In the sealed pod of a pool robot, one part must hold down a 300 g lithium pack, carry a circuit board, and let a 300 g motor stand wired and clocked until the lid is fitted; 30,000 a year. From the pod's floor and vertical axis: the pack is 56 × 68 mm and 37 mm high, with 1.4 mm of squeezed foam on top and leads leaving on the +x side at y = −20. Four screw bosses at (±20, ±42) end at 11.5 mm. The board's underside is at 51 mm, with screws at (±22, ±27). The motor, 42 mm across, has its rear face at 45.3 mm, a 3.5 mm high boss below it on 1.4 mm of foam, and a 4 mm blind hole at (0, −15). It gives off 8 W, which leaves through the lid's close tower into the pumped water and must be kept from the pack. The pod's inside radius is at least 53 mm, but beyond x = ±28.3 its floor steps up to 11 mm.

Pack, board and motor share one axis, so a box upside down over the pack can carry the rest on its roof. The roof is closed, to keep the motor's heat off the cells, and the plastic next to them is ABS of V0 grade. Walls are 2 mm, and the box opens downward by 1° so that it leaves the mould.

Inside it is 56.6 × 68.6 mm at the top, 0.3 mm a side over the pack. It covers only the upper part, as the skirt must end above the steps in the pod's floor: feet at 11.5 mm take the four screws, and a notch in the skirt passes the leads.

On the roof:

- Four ribs stand 0.4 to 0.5 mm off the motor and overlap it by 4 mm, enough to keep it upright.
- A tapered peg, 3.5 mm at its tip, enters the blind hole by 3 mm, so the motor's screw holes meet the lid's.
- Four bosses carry the board at 51 mm, round the motor.

CAD program (CadQuery, mm):

```python
"""Battery cradle. Holds the pack under a closed roof, on which the motor stands, wired and clocked, until the lid comes down over it. z = 0 lies 13 mm below the pod's floor."""

import cadquery as cq
from math import radians, tan

DRAFT = 1.0
FINE_DRAFT = 0.6  # the board's bosses and their pilot holes
MEDIUM, LARGE = 2.9, 3.9
PILOT = {MEDIUM: 2.4, LARGE: 3.3}
CLEAR = {MEDIUM: 3.2, LARGE: 4.3}
BOSS = {MEDIUM: 7.0, LARGE: 9.0}
POD_WALL = 3
POD_Z = 10
POD_FLOOR = POD_Z + POD_WALL
PACK_W = 56
PACK_L = 68
PACK_H = 37
PACK_LEAD_Y = -20
PAD_T = 2
PAD_SQUEEZE = 0.6
CRADLE_WALL, CRADLE_Z, CRADLE_SCREW_AT = 2, 24.5, (20, 42)
CRADLE_TOP = POD_FLOOR + PACK_H + PAD_T - PAD_SQUEEZE + CRADLE_WALL
BOARD_Z = 64
BOARD_SCREW_AT = (22, 27)
MOTOR_D = 42
MOTOR_BOSS_H = 3.5
MOTOR_KEY_AT = (0, -15)
MOTOR_KEY_D = 4
NEST_TOP = 62.5
MOTOR_TAIL = CRADLE_TOP + PAD_T - PAD_SQUEEZE + MOTOR_BOSS_H


def slope(angle):
    return tan(radians(angle))


def corners(x, y):
    return [(x, y), (-x, y), (-x, -y), (x, -y)]


def level(z):
    return cq.Workplane("XY", origin=(0, 0, z))


def peg(d, start, end, draft=FINE_DRAFT):
    """A boss or core pin along z, of diameter d at its free end and thicker toward its start."""
    length = abs(end - start)
    return cq.Solid.makeCone(
        d / 2 + length * slope(draft), d / 2, length, cq.Vector(0, 0, start), cq.Vector(0, 0, end - start)
    )


def pilot(screw, mouth, bottom):
    """The core pin of a screw's hole; it has the pilot's size half way down."""
    return peg(PILOT[screw] - abs(bottom - mouth) * slope(FINE_DRAFT), mouth, bottom)


def at_points(solid, points):
    return cq.Workplane("XY").pushPoints(points).eachpoint(lambda loc: solid.moved(loc))


def cradle_body(inset):
    height = CRADLE_TOP - CRADLE_Z
    grow = CRADLE_WALL - inset + height * slope(DRAFT)  # at the wide, open end
    outline = (
        cq.Sketch()
        .rect(PACK_W + 0.6 + 2 * grow, PACK_L + 0.6 + 2 * grow)
        .vertices()
        .fillet(1 + grow)
    )
    return level(CRADLE_Z - inset).placeSketch(outline).extrude(height, taper=DRAFT)


nest = MOTOR_D / 2 + 0.4

screw_tabs = (
    level(CRADLE_Z)
    .pushPoints([(x, y * 0.9) for x, y in corners(*CRADLE_SCREW_AT)])
    .slot2D(0.2 * CRADLE_SCREW_AT[1] + BOSS[MEDIUM] + 2, BOSS[MEDIUM] + 2, 90)
    .extrude(CRADLE_WALL)
)
lead_notch = level(CRADLE_Z).center(PACK_W / 2, PACK_LEAD_Y).rect(10, 14).extrude(10, taper=3)
screw_holes = (
    level(CRADLE_Z - 1)
    .pushPoints(corners(*CRADLE_SCREW_AT))
    .circle(CLEAR[MEDIUM] / 2)
    .extrude(CRADLE_WALL + 2)
)
nest_walls = (
    level(CRADLE_TOP)
    .polarArray(nest + CRADLE_WALL / 2 - 0.2, 0, 360, 4)
    .rect(CRADLE_WALL, 10)
    .extrude(NEST_TOP - CRADLE_TOP, taper=2)
)

cradle = (
    cradle_body(0)
    .union(screw_tabs)
    .cut(cradle_body(CRADLE_WALL))
    .cut(lead_notch)
    .cut(screw_holes)
    .union(at_points(peg(BOSS[MEDIUM] - 0.6, CRADLE_TOP - 1, BOARD_Z), corners(*BOARD_SCREW_AT)))
    .cut(at_points(pilot(MEDIUM, BOARD_Z, CRADLE_TOP), corners(*BOARD_SCREW_AT)))
    .union(nest_walls)
    .union(at_points(peg(MOTOR_KEY_D - 0.5, CRADLE_TOP - 1, MOTOR_TAIL + 3, 2), [MOTOR_KEY_AT]))
)

result = cradle
```
